Design the dark front of a serving robot's head, on which white eyes and a mouth are glued. It closes a printed shell with 1.6 mm walls, whose rim lies 1.5 mm behind the finished front. The shell's outline is 151 mm wide and 155 mm high: sides of 900 mm radius, widest 22 mm above the middle, top 2,600 mm, chin 195 mm, upper corners 29 mm and lower corners 34 mm. From the head's middle, the eyes are 49 mm discs at (±32, 19) and the mouth is a 76 mm wide crescent whose tips are at height −21. Inside, a neck socket comes within 4 mm of the front. The head sits on top of a light robot that tips easily, so grams count. It stays indoors and carries no load but a careless hand. One a year.

The plate must find its own place on the shell while the glue sets. That calls for a step, which a laser cannot cut, so I rout it from 3 mm black ABS. The colour goes right through and needs no paint.

The front 1.5 mm follows the shell's outline and sits on its rim. The rear 1.5 mm is a spigot, drawn in by 2 mm: the 1.6 mm wall and 0.4 mm of play. A small chamfer leads it in.

A round hollow, 128 mm across and 1.5 mm deep, takes the middle of the spigot away. That saves about 20 g at the robot's highest point and still leaves a ring at least 9 mm wide to locate the plate. At 3 mm in all, the plate stays 1 mm clear of the neck socket. The front is plain and flat, so eyes and mouth glue on fully.

CAD program (CadQuery, mm):

```python
"""Face plate."""

import cadquery as cq

SIDES = 1, -1
PLAY, LEAD_IN = 0.4, 0.5  # a side, round cut sheet and wood
HEAD_W = 151
HEAD_H = 155
HEAD_WALL = 1.6
CROWN_R, CHEEK_R, CHEEK_UP, CHIN_R, BROW_R, JAW_R = 2600, 900, 22, 195, 29, 34
FACE_T, FACE_LIP = 3, 1.5
FACE_HOLLOW_D = 128  # in its back


def head_plate(thickness, inset=0):
    """A square with swelling sides and a round chin."""

    def disc(x, y, r):
        plane = cq.Plane(origin=(x, y, -thickness), xDir=(0, 1, 0), normal=(0, 0, 1))
        return cq.Workplane(plane).circle(r - inset).extrude(thickness)

    plate = disc(0, CHIN_R - HEAD_H / 2, CHIN_R)
    plate = plate.intersect(disc(0, HEAD_H / 2 - CROWN_R, CROWN_R))
    for side in SIDES:
        plate = plate.intersect(disc(side * (HEAD_W / 2 - CHEEK_R), CHEEK_UP, CHEEK_R))
    plate = plate.edges("|Z").edges(">Y").fillet(BROW_R - inset)
    return plate.edges("|Z").edges("<Y").fillet(JAW_R - inset)


face = (
    head_plate(FACE_LIP)
    .union(head_plate(FACE_T, HEAD_WALL + PLAY))  # spigot
    .faces("<Z")
    .edges()
    .chamfer(LEAD_IN)
)
hollow = (
    cq.Workplane("XY", origin=(0, 0, -FACE_T))
    .circle(FACE_HOLLOW_D / 2)
    .extrude(FACE_T - FACE_LIP)
)

result = face.cut(hollow)
```
